The stone table of a measuring machine rests on three mounts. The rear one stands on a tongue that sticks out behind the steel stand, and two of these parts prop that tongue.

- Datum: the outer face of the stand's rear wall, y = 0, and the floor, z = 0.
- The wall is 4 mm sheet. Below it lies a 12 mm bottom plate, z 170 to 182, its edge flush with the wall.
- The tongue is 12 mm plate, 130 mm wide, with its underside at z 568. It ends at y 180.
- The mount's axis is at y 125, midway between the two props, which stand 100 mm apart.
- Load: 4.3 kN straight down, shared by both.
- All neighbours are weldable structural steel, painted after assembly. The wall is already welded to the tongue and the bottom plate when the props go on.
- 400 a year.

Each prop takes 2.15 kN at 125 mm from the wall, or 269 N m. The thin wall shouldn't take that as a push on its middle, so the prop runs the full 398 mm down to the bottom plate's edge. There the thrust is only 2,150 x 125/398 = 675 N, and it goes into 12 mm plate edge-on.

A flat piece of 4 mm S235, laser cut, is enough. At the wall, where a cropped corner leaves 388 mm of its height, its bending stress is 6 x 269,000/(4 x 388²) = 2.7 MPa. It needs no bend, and welds straight to wall, tongue and plate. Its inner top corner is cropped by 10 mm at 45°, since the seam between wall and tongue lies just there: with 4 mm legs it would hold a square-cornered prop 4 mm below the tongue.

The outer edge slopes from a 15 mm toe at the bottom to a 15 mm nose at the top, which avoids feather edges at the welds. The top ends 170 mm from the wall: it reaches 45 mm past the mount's axis and stops 10 mm short of the tongue's end. Both ends of the slope are rounded to 3 mm.

The model, in build123d:

```python
"""Stand gusset. It props the outrigger, the stand's tongue, on the edge of the bottom plate.

Here y counts from the stand's middle, so the wall's outer face is at y = 370; z counts from the floor.
"""

from build123d import *

STAND_L = 740
STAND_SHEET = 4
STAND_BOTTOM = 170
STAND_TOP = 580
STAND_PLATE = 12
OUTRIGGER_Y = 495
GUSSET_TOE = 15
GUSSET_CROP = 10  # clears the seam between wall and tongue
OUTRIGGER_END = OUTRIGGER_Y + 55


def outline(plane, corners, radius=0, inset=0):
    """A polygon with one radius, or one for each corner."""
    radii = radius if isinstance(radius, (list, tuple)) else [radius] * len(corners)
    area = sum(a[0] * b[1] - b[0] * a[1] for a, b in zip(corners, [*corners[1:], corners[0]]))
    with BuildSketch(plane) as sketch:
        Polygon(*(corners if area > 0 else corners[::-1]), align=None)
        for r in sorted(set(radii) - {0}):
            fillet([sketch.vertices().sort_by_distance((*corner, 0))[0] for corner, own in zip(corners, radii) if own == r], r)
        if inset:
            offset(amount=-inset)
    return sketch.sketch


wall, under, end = STAND_L / 2, STAND_TOP - STAND_PLATE, OUTRIGGER_END - 10
corners = [(wall, STAND_BOTTOM), (wall + GUSSET_TOE, STAND_BOTTOM), (end, under - GUSSET_TOE), (end, under), (wall + GUSSET_CROP, under), (wall, under - GUSSET_CROP)]
with BuildPart() as gusset:
    extrude(outline(Plane.YZ, corners, [0, 3, 3, 0, 0, 0]), STAND_SHEET / 2, both=True)

result = gusset.part
```
